- Purpose: hold one track roller under a rolling pallet.
- Datum: the centre of the roller's axle, which is 20 mm in diameter.
- Above: the flat underside of a 60 mm wide pallet tube, 75 mm up.
- Below: a track whose top is 40 mm down.
- Roller: 47.8 mm wide over its inner ring, and up to 98 mm across its flanges.
- Axle: 61.4 mm between its head and its retaining ring.
- Load: 2.9 kN normally, and 5.7 kN when an uneven track leaves only half the rollers carrying.
- Surroundings: scrap dust and spatter.
- Output: 640 a year.

The axle needs support on both sides of the roller, and the pallet tube needs a flat seat. One laser-cut strip of S235, 80 x 6 mm, bent into a U gives both without a weld between them.

The U is 48.6 mm wide inside and 60.6 outside. That leaves 0.8 mm at the roller and 0.8 at the retaining ring, enough for scatter in the bends and for paint.

Bending never puts two holes exactly in line, so the 20 mm holes are reamed through both legs in one pass afterwards. At 5.7 kN the axle presses on them with 5,700 / (2 x 6 x 20) = 24 MPa.

The legs end 22 mm below the axle's centre. This leaves 12 mm of metal under the hole and 18 mm of air above the track. Under the bridge, the largest roller flange has 20 mm of room.

CAD program (build123d, mm):

```python
"""Roller fork. y points up and z along the track; the centre of the roller's axle is at (0, 0, 40)."""

from build123d import *

CROSS_TOP = 410
TRACK_BEAM = (120, 140, 8, 10)
TRACK_AF = 30
TRACK_Z = CROSS_TOP + TRACK_BEAM[1]
LOWER_Z = 695
ROLLER_D = 80
AXLE_D = 20
FORK_T = 6
FORK_L = 80
FORK_R = 7.5
FORK_TAIL = 22
ROLLER_W, FORK_PLAY = 47.8, 0.8  # the play takes up the bent fork's scatter and paint, at the roller and at the circlip
FORK_W = ROLLER_W + FORK_PLAY + 2 * FORK_T
ROLLER_Z = TRACK_Z + TRACK_AF + ROLLER_D / 2
UP = (0, 0, 1)
REAR = (1, 0, 0)
FRONT = (-1, 0, 0)
FAR = (0, 1, 0)
NEAR = (0, -1, 0)
ON = (Align.CENTER, Align.CENTER, Align.MIN)
CUT = Mode.SUBTRACT


def at(x, y, z, way=UP, across=None):
    """A place whose z points along way; if way is level, its y points up."""
    return Plane((x, y, z), x_dir=across or {REAR: FAR, FRONT: NEAR, FAR: FRONT}.get(way, REAR), z_dir=way).location


def peg(d, z0, z1, mode=Mode.ADD, points=((0, 0),)):
    with Locations(*[(x, y, z0) for x, y in points]):
        Cylinder(d / 2, z1 - z0, align=ON, mode=mode)


def outline(points, radii=()):
    """A polygon; radii: (number of the corner, radius)."""
    with BuildSketch() as s:
        Polygon(*points, align=None)
        for k, r in radii:
            fillet(s.vertices().sort_by_distance((*points[k], 0))[0], r)
    return s.sketch


def folded(points, t, r):
    """The section of a bent sheet: its thickness lies left of the line through the points; r is the inner radius."""
    line = [Vector(p) for p in points]
    ways = [(b - a).normalized() for a, b in zip(line, line[1:])]
    left = [Vector(-w.Y, w.X) for w in ways]
    other = [p + (a + b) * (t / (1 + a.dot(b))) for p, a, b in zip(line, left[:1] + left, left + left[-1:])]
    radii = []
    for k, (a, b) in enumerate(zip(ways, ways[1:]), 1):
        outer_first = a.cross(b).Z > 0
        radii += [(k, r + t * outer_first), (2 * len(line) - 1 - k, r + t * (not outer_first))]
    return outline([(p.X, p.Y) for p in line + other[::-1]], radii)


w, top = FORK_W / 2, LOWER_Z - ROLLER_Z
with BuildPart() as p:
    extrude(folded([(w, -FORK_TAIL), (w, top), (-w, top), (-w, -FORK_TAIL)], FORK_T, FORK_R), FORK_L)
    with Locations(at(-w, 0, FORK_L / 2, REAR)):
        peg(AXLE_D, 0, 2 * w, CUT)

result = p.part
```
